Please design the box that covers the data terminals under an outdoor inverter (IP66). The installer takes it off downward without tools. Datum: the middle of its base on the housing's underside, z up, y toward the wall.

The base has a spigot of 118 × 88 mm down to z -22, with a rubber lip that stands out 1.9 mm at z -14. Beside it are rails 140 mm wide over all and 80 mm long, with their undersides at z -11. A fork slides on from the front and clamps the box to these rails: cheeks at x ±70.3, lips reaching in to x ±64, their upper faces at z -14. Its front plate ends at y -61.5. A 4.5 mm pin passes through it at x 0, z -23, as far as y -51.5. Its head keeps the fork from sliding off; an O-ring on it at y -54.5, 5.2 mm over all, has to grip in the box's bore.

Inside, a board of 102 × 76 mm faces down at z -15.6. The box carries three M25 glands and an M25 dongle socket of 42 × 32 mm, which reach up to 35 mm below it. Ground is at z -106 when the inverter is set down. 20,000 a year.

A tub of 126 × 96 mm with 2.5 mm walls leaves 1.5 mm round the spigot. The lip stands out 1.9 mm, so the wall bends it by about 0.4 mm and the joint seals without screws.

The bottom lies at z -63. The glands then end at z -98, 8 mm above the ground, and 45 mm remain under the board for cables and lock nuts. Four 25.3 mm holes take the glands and the socket.

Rails 3 mm thick stand out 7 mm on each side, for the fork's lips to carry. Over their first 5 mm they rise from 1.5 to 3 mm thick, so pushing the fork on lifts the box the last 1.5 mm.

The pin gets a 10 mm boss on the front wall. Its bore is blind, because a through hole would let water in.

Polycarbonate takes knocks, and the grade is flame retardant. Injection moulding gives rails, boss and holes in one piece; the walls lean by 1° to release.

CAD program (build123d, mm):

```python
"""Comms box."""

import math
from build123d import *

DOWN = (0, 0, -1)
RIGHT = (1, 0, 0)
CUT = Mode.SUBTRACT
KEEP = Mode.INTERSECT


def shifted(spots, by, sign=1):
    return [(x + sign * by[0], y + sign * by[1]) for x, y in spots]


DRAFT = 1
LEAST_DRAFT = 0.5
PLASTIC = 2.5
SHARP = math.sin(math.radians(15))
ROOT_R = 0.8
COMMS_W, COMMS_D, COMMS_R, COMMS_EDGE, COMMS_TOP, COMMS_BOTTOM = 126, 96, 6, 4.5, -11, -63
RAIL_W = 140
RAIL_L = 80
RAIL_T = 3
RAIL_RAMP = 5
SPIGOT_Z = -22
LOCK_FRONT = -64.5
LOCK_T = 3
LOCK_PIN_Z = -23
LOCK_PIN_D = 5
LOCK_PIN_L = 13
COMMS_PEG_AT, COMMS_PEG = (54, -39), (4, 5)
GLANDS, DONGLE_AT, GLAND_D = [(-34, -23), (-34, 23), (29, 23)], (29, -23), 25
GLAND_HOLES = GLANDS + [DONGLE_AT]
GLAND_PLAY = 0.3


def level(z):
    return Plane.XY.offset(z)


def across(x):
    return Plane.YZ.offset(x)


def upright(y):
    """Sketch x and y are the piece's x and z; it faces the front."""
    return Plane.XZ.offset(-y)


def rectangles(width, height, radius=0, spots=((0, 0),), on=Plane.XY):
    with BuildSketch(on) as sketch:
        with Locations(*spots):
            if radius:
                RectangleRounded(width, height, radius)
            else:
                Rectangle(width, height)
    return sketch.sketch


def circles(diameter, spots=((0, 0),), on=Plane.XY):
    with BuildSketch(on) as sketch:
        with Locations(*spots):
            Circle(diameter / 2)
    return sketch.sketch


def outline(points, on=Plane.XY):
    """A polygon, anticlockwise, of corners (x, y) or (x, y, radius)."""
    with BuildSketch(on) as sketch:
        Polygon(*[point[:2] for point in points], align=None)
        for point in points:
            if any(point[2:]):
                fillet(sketch.vertices().sort_by_distance((*point[:2], 0))[0], point[2])
    return sketch.sketch


def drafted(sketch, amount, angle=DRAFT):
    """Prisms whose walls lean inward as they leave the sketch; outward if the angle is negative."""
    prisms = []
    for region in sketch.faces():
        neutral = Plane(region.center(), z_dir=region.normal_at() * amount)
        with BuildPart(mode=Mode.PRIVATE) as prism:
            extrude(region, amount)
            draft(prism.faces() - prism.faces().filter_by(neutral), neutral, angle)
        prisms.append(prism.part)
    return prisms


def creases(builder, select=Select.ALL):
    """The edges of the piece so far, or of its last feature, each with the sine of the turn that the surface takes there."""
    chosen = set(builder.edges(select))
    sides = {edge: [] for edge in builder.edges() if edge in chosen}
    for face in builder.faces():
        for edge in face.edges():
            if edge in sides:
                sides[edge].append((face.normal_at(edge @ 0.5), edge % 0.5))
    return [(edge, normal.cross(others[0][0]).dot(along)) for edge, ((normal, along), *others) in sides.items() if others]


def inside_corners(builder, select=Select.ALL):
    return [edge for edge, turn in creases(builder, select) if turn < -SHARP]


def tub(width, depth, radius, edge, top, bottom):
    mouth = Plane((0, 0, top), x_dir=RIGHT, z_dir=DOWN)
    with BuildPart() as room:
        extrude(rectangles(width - 2 * PLASTIC, depth - 2 * PLASTIC, radius - PLASTIC, on=mouth), top - bottom - PLASTIC, taper=DRAFT)
        fillet(room.edges().group_by(Axis.Z)[0], max(edge - PLASTIC, ROOT_R))
    with BuildPart() as shell:
        extrude(rectangles(width, depth, radius, on=mouth), top - bottom, taper=DRAFT)
        fillet(shell.edges().group_by(Axis.Z)[0], edge)
        add(room.part, mode=CUT)
    return shell.part


def lock_rails(side, between):
    """The two rails above (1) or below (-1) the joint; their front ends are ramps, on which the lock draws the box up."""
    half = RAIL_L / 2
    section = [(-half, 0), (half, 0), (half, side * RAIL_T), (RAIL_RAMP - half, side * RAIL_T), (-half, side * RAIL_T / 2)]
    with BuildPart() as rails:
        extrude(outline(shifted(section[::side], (0, COMMS_TOP)), across(0)), RAIL_W, both=True)
        extrude(rectangles(RAIL_W, RAIL_L, 2) - rectangles(between, COMMS_D), SPIGOT_Z, mode=KEEP)
    return rails.part


pin, boss_y = [(0, LOCK_PIN_Z)], LOCK_FRONT + LOCK_T
with BuildPart() as box:
    add(tub(COMMS_W, COMMS_D, COMMS_R, COMMS_EDGE, COMMS_TOP, COMMS_BOTTOM))
    add(drafted(circles(COMMS_PEG[0], [COMMS_PEG_AT], level(COMMS_BOTTOM)), -COMMS_PEG[1], 10))
    add(lock_rails(-1, COMMS_W - PLASTIC))
    extrude(circles(2 * LOCK_PIN_D, pin, upright(1 - COMMS_D / 2)), 1 - COMMS_D / 2 - boss_y, taper=DRAFT)
    fillet(inside_corners(box), ROOT_R)
    add(drafted(circles(LOCK_PIN_D, pin, upright(LOCK_FRONT)), -LOCK_PIN_L - LOCK_T, LEAST_DRAFT), mode=CUT)
    extrude(circles(GLAND_D + GLAND_PLAY, GLAND_HOLES, level(COMMS_BOTTOM)), PLASTIC, mode=CUT)  # gland holes M25

result = box.part
```
